A servo turns one jaw of a small gripper, and that jaw must turn its partner. Please design the first, 500 a year.

Datum: the servo's axis, at the lower face of its horn; the jaw hangs below that face. The horn has one arm with a screw hole at 15 mm, for a 1.7 × 5 screw whose head sits on the horn's 1.5 mm arm. An M2.5 × 8 screw comes up the axis from below into the shaft, whose thread begins 1.2 mm above the datum.

The partner's axis is parallel, 22.5 mm to the side. Its root has gear teeth of module 1.5, 15 to the full circle, with a pressure angle of 20°. With the jaws shut, its first tooth stands 6° to the tip side of the line of centres.

The jaw swings 35° open, and the servo can drive it 2° past shut to take up play. It must take things up to 40 mm across and 60 g. The servo stalls at 0.35 N m.

Half the stall torque crosses the gear: 175 N mm at 11.25 mm radius is 15.6 N. A tooth 3.6 mm wide then sees about 10 MPa at its root, or 20 MPa if the partner alone is blocked. The same 3.6 mm suits the screws: the one in the horn's tip enters 3.5 mm and doesn't come through, and the axial one has 3.2 mm of thread in the shaft. So the plate is 3.6 mm thick.

I print it in PETG, flat side down, so that the gripping force bends it along the layers. Four teeth are enough for 35°. They are set half a pitch from the partner's and cut with 0.25 mm of backlash.

The tip is 43 mm from the axis, where 35° on both jaws opens about 50 mm. Towards the tip the jaw thickens to 7 mm in a curved ridge with six gripping teeth, which gives the load more face without weight at the root. The ridge hollows away from the closing line, so wider things sit in it and thin ones are pinched by the tips, once the servo's 2° past shut have taken up the backlash.

The part in build123d (millimetres):

```python
"""Driven jaw. z = 0 is its flat lower side; the brief's datum, the horn's lower face, is at z = 3.6."""

import math
from build123d import *

LEFT, RIGHT = SIDES = (-1, 1)
SPLINE_SCREW = 2.5


def polar(radius, degrees, about=(0, 0)):
    return about[0] + radius * math.cos(math.radians(degrees)), about[1] + radius * math.sin(math.radians(degrees))


TIP_PILOT = 1.5
MODULE, TEETH, BACKLASH = 1.5, 15, 0.25  # gear sectors at the jaws' roots
PITCH_R = MODULE * TEETH / 2
ROOT_R, TIP_R = PITCH_R - 1.25 * MODULE, PITCH_R + MODULE
JAW_T = 7
JAW_PLATE = 3.6
JAW_GAP = 0.1  # between the tips when shut
JAW_OUTLINE = ((0, ROOT_R), (15, ROOT_R), (36.3, -0.5), (41.6, -8), (43, -10.5), (43, JAW_GAP / 2 - PITCH_R), (40.3, JAW_GAP / 2 - PITCH_R))
JAW_THROAT = ((13.6, -3.8), (5.7, -7.2))
BITE_CENTRE, BITE_R, BITE_DEPTH = (14, -49.2), 45, 2.3  # the gripping teeth stand on an arc
BITE_TEETH, BITE_FIRST, BITE_PITCH = 6, 88, 5.5
RIDGE_TOP_R, RIDGE_FOOT_R, RIDGE_FROM, RIDGE_END = 48, 51.2, 13.6, 57
JAW_HORN_REACH = 15
JAW_HORN_ANGLE = 21


def gear_tooth():
    """One involute tooth about +x."""
    base = PITCH_R * math.cos(math.radians(20))
    involute = lambda r: math.sqrt((r / base) ** 2 - 1) - math.acos(base / r)
    half = lambda r: math.degrees((math.pi * MODULE - BACKLASH) / (4 * PITCH_R) + involute(PITCH_R) - involute(r))
    radii = [base + (TIP_R - base) * (k / 5) ** 1.5 for k in range(6)]
    with BuildSketch() as tooth:
        with BuildLine():
            for side in SIDES:
                Spline([polar(r, side * half(r)) for r in radii])
            ThreePointArc(polar(TIP_R, -half(TIP_R)), (TIP_R, 0), polar(TIP_R, half(TIP_R)))
            Polyline(*[polar(r, side * half(base)) for r, side in ((base, -1), (ROOT_R - 1, -1), (ROOT_R - 1, 1), (base, 1))])
        make_face()
    return tooth.sketch


def jaw_blank(lead, count, gear_t):
    """A jaw on its flat side: the pivot at the origin, the tip toward +x, the other jaw at -y. Its gear teeth begin lead pitches from the line of centres."""
    tooth, pitch = gear_tooth(), 360 / TEETH
    bite = [polar(BITE_R + BITE_DEPTH * (k % 2), BITE_FIRST - BITE_PITCH * k / 2, BITE_CENTRE) for k in range(2 * BITE_TEETH - 1)]
    with BuildPart() as jaw:
        with BuildSketch() as outline:
            Polygon((0, 0), *JAW_THROAT[::-1], *bite, *JAW_OUTLINE[::-1], align=None)
        extrude(amount=JAW_T)
        with BuildSketch(Plane((*BITE_CENTRE, 0), (*polar(1, RIDGE_END), 0), (*polar(1, RIDGE_END - 90), 0))):  # the plate is thinner behind the toothed ridge
            Polygon((RIDGE_FOOT_R, JAW_PLATE), (2 * BITE_R, JAW_PLATE), (2 * BITE_R, JAW_T), (RIDGE_TOP_R, JAW_T), align=None)
        revolve(axis=Axis((*BITE_CENTRE, 0), (0, 0, 1)), revolution_arc=90, mode=Mode.SUBTRACT)
        with BuildSketch(Plane.XZ):  # and slopes down to it at the ridge's root
            Polygon((-TIP_R, JAW_PLATE), (RIDGE_FROM, JAW_PLATE), (bite[0][0] + 1, JAW_T), (-TIP_R, JAW_T), align=None)
        extrude(amount=TIP_R, both=True, mode=Mode.SUBTRACT)
        with BuildSketch():
            Circle(ROOT_R)
            with PolarLocations(0, count, -90 + lead * pitch, -count * pitch):
                add(tooth)
        extrude(amount=gear_t)
    return jaw.part


blank = jaw_blank(0.75, 4, JAW_PLATE)
with BuildPart() as jaw:
    add(blank)
    Hole(SPLINE_SCREW / 2 + 0.15)
    with Locations(polar(JAW_HORN_REACH, JAW_HORN_ANGLE)):
        Hole(TIP_PILOT / 2)

result = jaw.part
```
